A robot's gripper is fed by two 3 mm air hoses, which must be carried forward, clear of the moving wrist. This part holds them out from an upright plate on the forearm, and the hoses are tied along it. The plate is 5 mm thick with a 6.6 mm hole. At the far end sits a plastic tip, 22 mm long, with a 12.2 mm socket 3 mm deep and a countersunk 4.5 mm hole through it; the tip's end should stand about 170 mm from the plate. Trainees work beside it, so allow for a 100 N knock at the tip. Build rate: 4,000 a year.

A plain round bar is enough. Ties grip it anywhere along its length, and it needs only sawing and a tapped hole in each end. It is 12 mm across to fit the tip's socket and 153 mm long, so the tip ends at 153 - 3 + 22 = 172 mm from the plate.

The knock decides the alloy. It puts 100 N × 172 mm = 17.2 N m on the root, where the tapped hole leaves a section modulus of 159 mm³: 108 MPa. In 7075-T6, which yields near 500 MPa, that leaves ample room for the notch of the thread. Bending of the bar alone moves the tip about 2.4 mm, and it springs back.

The root has an M6 thread 12 mm deep, the largest screw that passes the plate's hole. The other end has an M4 thread 8 mm deep for the tip. The bar is tumbled to take off the saw's burrs and then anodised.

The part in build123d (millimetres):

```python
"""Hose mast."""

from collections import namedtuple
from math import radians, tan
from build123d import *

POINT = tan(radians(20))  # the cone of a 140 degree drill
PITCH = {3: 0.5, 4: 0.7, 5: 0.8, 6: 1, 8: 1.25, 10: 1.5}
MAST = (12, 153)
UP = (0, 0, 1)
DOWN = (0, 0, -1)
RIGHT = (1, 0, 0)
BACK = (0, 1, 0)
ON_FLOOR = (Align.CENTER, Align.CENTER, Align.MIN)


def at(x, y, z, out=UP):
    """A place on a face that looks toward out."""
    return Plane((x, y, z), BACK if out[0] else RIGHT, out).location


def turned(profile, place=Location()):
    """The solid of a profile of (radius, z), turned about the z axis of place."""
    return place * Solid.revolve(Face(Wire.make_polygon([(r, 0, z) for r, z in profile])), 360, Axis.Z)


class Tapped(namedtuple("Tapped", "places size depth through pitch", defaults=[False, None])):
    """Threaded holes; blind ones are drilled two pitches deeper."""

    def solids(self):
        pitch = self.pitch or PITCH[self.size]
        r, core, drilled = self.size / 2, (self.size - pitch) / 2, self.depth + 2 * pitch
        end = [(0, -self.depth)] if self.through else [(core, -self.depth), (core, -drilled), (0, -drilled - POINT * core)]
        return [turned([(0, 0.1), (r, 0.1), (r, -self.depth), *end], place) for place in self.places]


def machine(*features):
    """Cuts the features out of the part that is being built."""
    for feature in features:
        add(feature.solids(), mode=Mode.SUBTRACT)


MAST_THREADS = [Tapped([at(0, 0, 0, DOWN)], 6, 12), Tapped([at(0, 0, MAST[1])], 4, 8)]

with BuildPart() as mast:
    Cylinder(MAST[0] / 2, MAST[1], align=ON_FLOOR)
    machine(*MAST_THREADS)

result = mast.part
```
